Job: the pivot that joins a turntable's plastic tray to its plastic stand for good, while the tray spins freely.

Heights from the underside of the stand's deck:
- stand: 6.3 mm bore from 0 to 2.5;
- tray: 6.3 mm bore from 5.0 to 10.0, ending in a flat seat 10.5 mm across;
- room above the seat: 3 mm high, 16 mm across, in plain view;
- below: a stock stainless washer, 9 × 0.8 mm with a 4.3 mm bore, must be fixed to the pivot with its top at −0.6 while the pivot rests on the seat. The shelf is at −9.8, and a tool can reach up from there.

It pulls up to 25 N along its axis and takes 10 N sideways. Fixing the washer mustn't load either plastic part or alter the 0.6 mm of play. Wet hands and refrigerators are normal. Quantity: 200,000 a year, at low cost.

Since the plastic may not feel the fixing force, the washer has to be clamped between two metal faces. That calls for a shoulder. I make a semi-tubular rivet: a 6 mm shank, 10.6 mm long from head to shoulder, which sets the 0.6 mm of play whatever the press does.

Below the shoulder a 4 mm tail passes through the washer. It is hollow, with a 0.55 mm wall, so it rolls outwards to 6.1 mm and grips the washer on about 10 mm². At 25 N that is under 3 MPa.

The domed head is 12.5 mm across and 2.2 mm high, and covers the seat. On the 10.5 mm seat the pull makes only 0.5 MPa.

Brass C260 is ductile enough to head and roll, and doesn't rust. Cold heading from wire in two blows wastes almost nothing, unlike turning. A head of 2.1 shank diameters suits it, as do 0.2 mm corner radii. Tumbling and nickel plating finish the visible dome.

CAD program (FreeCAD, mm):

```python
"""Rivet. Semi-tubular shoulder rivet with its tail rolled over, or, if straight_tail isn't 0, before setting with that length of tail below the washer.

Z = 0 is the shoulder, 0.6 mm below the underside of the stand's deck; the head is up.
"""

import math

import FreeCAD as App
import Part
from FreeCAD import Vector

BALL_D = 5
BASE_GROOVE, TRAY_GROOVE = 0.8, 0.5  # depth of the races
BASE_T = 2.5
DECK_Z = 12.3
UNDER_Z = DECK_Z - BASE_T
TRAY_T = 3
SEAT_H = 0.8
HEAD_D, HEAD_H, HEAD_EDGE, SHANK_D = 12.5, 2.2, 0.6, 6
TAIL_D, TAIL_WALL, BORE_DEPTH, CURL_R = 4, 0.55, 1.5, 0.25
RIVET_FILLET = 0.2
END_PLAY = 0.6  # between washer and deck, takes up the mouldings' warp
WASHER_T = 0.8
BALL_Z = DECK_Z - BASE_GROOVE + BALL_D / 2
TRAY_Z = BALL_Z + BALL_D / 2 - TRAY_GROOVE
SHOULDER_Z = UNDER_Z - END_PLAY
SHANK_L = TRAY_Z + TRAY_T + SEAT_H - SHOULDER_Z
straight_tail = 0

tail_r, bore_r, end = TAIL_D / 2, TAIL_D / 2 - TAIL_WALL, -WASHER_T - straight_tail
top = SHANK_L + HEAD_H
dome_h = HEAD_H - HEAD_EDGE
dome_r = ((HEAD_D / 2) ** 2 + dome_h**2) / (2 * dome_h)
dome_z = top - dome_r  # centre of the dome
dome_mid = Vector(HEAD_D / 4, 0, dome_z + math.sqrt(dome_r**2 - (HEAD_D / 4) ** 2))

# rounding between the head's edge and the dome, tangent to both
rim_x = HEAD_D / 2 - RIVET_FILLET
rim_z = dome_z + math.sqrt((dome_r - RIVET_FILLET) ** 2 - rim_x**2)
rim_angle = math.atan2(rim_z - dome_z, rim_x)
rim_start, rim_mid, rim_end = [
    Vector(rim_x + RIVET_FILLET * math.cos(a), 0, rim_z + RIVET_FILLET * math.sin(a))
    for a in (0, rim_angle / 2, rim_angle)
]

outline = Part.makePolygon([
    Vector(0, 0, top),
    Vector(0, 0, BORE_DEPTH - WASHER_T + bore_r / 2),
    Vector(bore_r, 0, BORE_DEPTH - WASHER_T),
    Vector(bore_r, 0, end),
    Vector(tail_r, 0, end),
    Vector(tail_r, 0, 0),
    Vector(SHANK_D / 2, 0, 0),
    Vector(SHANK_D / 2, 0, SHANK_L),
    Vector(HEAD_D / 2, 0, SHANK_L),
    rim_start,
]).Edges
outline.append(Part.Arc(rim_start, rim_mid, rim_end).toShape())
outline.append(Part.Arc(rim_end, dome_mid, Vector(0, 0, top)).toShape())
section = Part.Face(Part.Wire(outline))
rivet = section.revolve(Vector(0, 0, 0), Vector(0, 0, 1), 360)

# corners of the shoulder and head, outside the bore
corners = [
    e for e in rivet.Edges
    if len(e.Vertexes) == 1  # full circles
    and e.Vertexes[0].X > tail_r - 0.01
    and -0.01 < e.Vertexes[0].Z < SHANK_L + 0.01
]
rivet = rivet.makeFillet(RIVET_FILLET, corners)

if not straight_tail:
    roll_x, roll_r = tail_r + CURL_R, CURL_R + TAIL_WALL
    outer_start, outer_end = Vector(roll_x - roll_r, 0, end), Vector(roll_x + roll_r, 0, end)
    inner_start, inner_end = Vector(roll_x + CURL_R, 0, end), Vector(roll_x - CURL_R, 0, end)
    roll = Part.Face(Part.Wire([
        Part.Arc(outer_start, Vector(roll_x, 0, end - roll_r), outer_end).toShape(),
        Part.LineSegment(outer_end, inner_start).toShape(),
        Part.Arc(inner_start, Vector(roll_x, 0, end - CURL_R), inner_end).toShape(),
        Part.LineSegment(inner_end, outer_start).toShape(),
    ])).revolve(Vector(0, 0, 0), Vector(0, 0, 1), 360)
    rivet = rivet.fuse(roll).removeSplitter()

result = rivet
Part.show(result)
```
